This fitting joins a pole-mounted fuse holder's tube to the toggle that lets it drop. Measure from the tube's open mouth and axis; "below" means toward the insulator.

- Tube: 24.9 mm across, with a shoulder at 37 mm. Leave the first 14 mm bare. A 3 mm cross rivet at 24 mm, 13 above, keys into it.
- Toggle: 8 mm pin at 26 mm, 22 below, between cheeks 23 mm apart. Its stop bar, 8.1 to 16.6 mm from the pin, spans 9.3° above to 14.7° below the line from pin toward mouth. It may swing 30° further down, no more.
- Latch: two toes, 18.5 mm apart inside and 21.5 outside, bear at 7 mm, 32 below, pushing toward the tube's top and 27° downward. A hard shove folds the toggle with up to 3.6 Nm (210 N endwise × 17 mm); over 17.4 mm that is about 210 N.
- Hook stick: its 12 mm prong lifts the holder, under 40 N.

It lives outdoors. Yearly need: 20,000.

A socket, a pivot, two stops, a latch bar and a lifting eye have to sit in one piece. No strip gives that shape, and milling it from solid would waste brass. At 20,000 a year I gravity die cast it in brass with 1.5° of draft, and machine only the socket, its two end faces and the holes. Those faces are drawn square, without draft along the die's pull: the casting needs 1 mm more at each end, drafted (16 mm × tan 1.5° = 0.4 mm), which leaves at least 0.6 mm to be faced off as the socket is bored. The model still lacks this extra metal.

The 25 mm socket leaves 0.05 mm a side for glue and has 3.5 mm of wall. It is 23 mm long, which gives π × 25 × 23 = 1,800 mm² of bond. The rivet runs through a 26 mm boss, whose ends stand clear of the round barrel and seat its heads.

The knuckle is 22 mm wide between the cheeks, and its 8.3 mm hole turns freely on the pin. Heel and spoke stand 54° apart; the stop bar fills 24° and leaves the 30° of fold.

The toes catch a 4.5 mm tongue that projects 3.5 mm from each side of a 15 mm web. So short an overhang keeps bending low: 105 N × 2.5 mm / 6.8 mm³ = 39 N/mm². The lifting eye passes about 15 mm, enough for the prong. Its arc starts at 170° and runs 260°, so that one end is rooted in the tongue and the other in the web. Started at 188°, it would stop 0.4 mm short of the web and leave an open hook held at one end.

The part in build123d (millimetres):

```python
"""Lower ferrule."""

from math import cos, radians, sin
from build123d import *

DRAFT = 1.5
RIVET_HOLE = 3.1
TOGGLE_L = 54
TOGGLE_RISE = 25
PIVOT_HOLE = 8.3
BRIDGE_ANGLES, BRIDGE_RS, FOLD = (148, 172), (8.3, 16), 30  # stop between toggle and ferrule
TONGUE = Vector(34, -3.2)
TONGUE_D = 4.5
TUBE_RISE = 2.3
TUBE_END_D = 25
PIVOT = Vector(26, 0, -22)
LOWER_FERRULE, LOWER_FERRULE_D = (14, 37), 32
WEB_T, KNUCKLE_D, KNUCKLE_W = 15, 14, 22
LIFT_EYE_AT, LIFT_EYE, LIFT_EYE_T = (27, -35), (18.5, 13), 4.5
KEY_XS = (24, 275.5, 288.5)
KEY_Z = 13
KEY_BOSS_D = 8
KEY_L = 26
FRONT = Rot(90, 0, 0)


def polar(length, angle):
    return Vector(length * cos(radians(angle)), length * sin(radians(angle)))


def barrel(d, start, end, rounding=0):
    with BuildPart() as part:
        with BuildSketch(Plane.YZ.offset(start)):
            Circle(d / 2)
        extrude(amount=end - start)
        if rounding:
            fillet(part.edges().filter_by(GeomType.CIRCLE), rounding)
    return part.part


def cross_boss(x, z, d, length):
    with BuildPart() as part:
        with BuildSketch(Plane.XZ), Locations((x, z)):
            Circle(d / 2)
        extrude(amount=length / 2, both=True, taper=DRAFT)
    return part.part


def lower_ferrule_casting():
    (start, end), pivot = LOWER_FERRULE, Vector(PIVOT.X, PIVOT.Z)
    straight, folded = (a + TOGGLE_RISE - TUBE_RISE for a in (BRIDGE_ANGLES[0], BRIDGE_ANGLES[1] + FOLD))
    heel, spoke = pivot + polar(12, straight), pivot + polar(BRIDGE_RS[1] + 2, folded)
    tongue = pivot + (TONGUE - (TOGGLE_L, 0)).rotate(Axis.Z, TOGGLE_RISE - TUBE_RISE)
    with BuildPart() as ferrule:
        with BuildLine(Plane.XZ) as eye:
            EllipticalCenterArc(LIFT_EYE_AT, *LIFT_EYE, start_angle=170, arc_size=260)  # rooted in the tongue and in the web
        with BuildSketch(Plane(eye.line @ 0, z_dir=eye.line % 0)):
            Circle(LIFT_EYE_T / 2)
        sweep()
        with BuildSketch(Plane.XZ):  # heel and spoke meet the toggle's bridge
            Polygon(Vector(heel.X, -13), heel, pivot, spoke, tongue + Vector(0, 2), tongue - Vector(1, 1.5), spoke + polar(5, folded + 80),
                    pivot + polar(6.5, folded + 90), Vector(end, pivot.Y - 3), Vector(end, -13))
        extrude(amount=WEB_T / 2, both=True, taper=DRAFT)
        add(barrel(LOWER_FERRULE_D, start, end, 1))
        add(cross_boss(PIVOT.X, PIVOT.Z, KNUCKLE_D, KNUCKLE_W))
        add(cross_boss(tongue.X, tongue.Y, TONGUE_D, KNUCKLE_W))
        add(cross_boss(KEY_XS[0], KEY_Z, KEY_BOSS_D, KEY_L))
    return ferrule.part


with BuildPart() as ferrule:
    add(lower_ferrule_casting())
    add(barrel(TUBE_END_D, *LOWER_FERRULE), mode=Mode.SUBTRACT)
    with Locations(Pos(PIVOT) * FRONT):
        Hole(PIVOT_HOLE / 2)
    with Locations(Pos(KEY_XS[0], 0, KEY_Z) * FRONT):
        Hole(RIVET_HOLE / 2)

result = ferrule.part
```
